Datum: the middle of the outer face of a radiator core's last fin, 350 long and 16 deep. Outward is away from the core.

- Job: close the side of the core and back that fin. Coolant at 145 kPa in the last tube pushes on it over a width of 14 mm.
- The last tube's face lies 8 mm inward.
- Each header has a slotted deck whose underside is 178.6 from the middle, and a groove whose underside is at 175. The groove begins about 4 mm outward and ends at 12.
- The part must tie to both decks and keep clear of both grooves.
- Fin, tube and headers are 3003 aluminium and go through a furnace at about 600 °C.
- Two a radiator, 60,000 a year.

A flat strip would back the fin but flex along its length, so this is a channel 16 wide: a web on the fin and two flanges 12 high, pointing outward. It is stamped and bent from 1.2 mm 3003 brazing sheet, with inside radii of 1.2. The sheet is clad on both faces: the inner one brazes to the fin, and the outer one, which the bends at the ends bring against the decks, to the headers.

Across the tube's width the web bends under 0.145 x 14² / 8 = 3.6 N·mm per mm. Divided by 1.2² / 6, that is 15 MPa.

At each end a lug 10 wide is bent inward to lie under the header's deck, where it is brazed. It reaches 6.3 inward, which leaves 1.7 to the last tube. The flanges stop at 172.5 from the middle, 2.5 short of the header's groove, and slope down from 12 to 4 before that. Each flange has a 3.5 mm hole near either end.

The model, in FreeCAD:

```python
"""Side support. A channel along y, its web on z = 0."""

import FreeCAD as App
import Part
from FreeCAD import Vector

CORE_H = 350
CORE_D = 16
FLANGE, FLANGE_L, FLANGE_STUB, SUPPORT_L = 12, 317, 4, 345
SUPPORT_HOLE, SUPPORT_HOLE_AT, SUPPORT_HOLE_SPAN = 3.5, 7.5, 290
SHEET, SHEET_R = 1.2, 1.2  # thickness, inside radius
LUG_W, LUG_L = 10, 7.5  # each end is bent in and brazed under the header's deck
HEADER_H = 8
PLATE = 2
TAB_R = 0.4
RIM_H = HEADER_H - PLATE - TAB_R
DECK = RIM_H - PLATE  # rise of the slotted deck, level with the rim


def bar(width, bottom, top, length, radius):
    """Bar along y, its two long bottom edges rounded."""
    box = Part.makeBox(width, length, top - bottom, Vector(-width / 2, -length / 2, bottom))
    edges = [e for e in box.Edges if e.BoundBox.ZMax < bottom + 0.01 and e.BoundBox.XLength < 0.01]
    return box.makeFillet(radius, edges)


def channel(width, depth, length):
    """Sheet bent to a U along y, its back on z = 0."""
    outer = bar(width, 0, depth, length, SHEET_R + SHEET)
    inner = bar(width - 2 * SHEET, SHEET, depth, length, SHEET_R)
    return outer.cut(inner)


taper_end = FLANGE_L / 2 + FLANGE - FLANGE_STUB
half = [(SUPPORT_L / 2, 0), (SUPPORT_L / 2, FLANGE_STUB), (taper_end, FLANGE_STUB), (FLANGE_L / 2, FLANGE)]
outline = half + [(-y, z) for y, z in reversed(half)]
points = [Vector(-CORE_D, y, z) for y, z in outline + outline[:1]]
side = Part.Face(Part.makePolygon(points)).extrude(Vector(2 * CORE_D, 0, 0))
for y in (-SUPPORT_HOLE_SPAN / 2, SUPPORT_HOLE_SPAN / 2):
    start = Vector(-CORE_D, y, SUPPORT_HOLE_AT)
    side = side.cut(Part.makeCylinder(SUPPORT_HOLE / 2, 2 * CORE_D, start, Vector(1, 0, 0)))

lugs = channel(CORE_H + 2 * DECK, LUG_L, LUG_W)
lugs.rotate(Vector(0, 0, 0), Vector(1, 0, 0), 180)
lugs.rotate(Vector(0, 0, 0), Vector(0, 0, 1), 90)
lugs.translate(Vector(0, 0, SHEET))
support = channel(CORE_D, FLANGE, SUPPORT_L).common(side).fuse(lugs).removeSplitter()

result = support
Part.show(result)
```
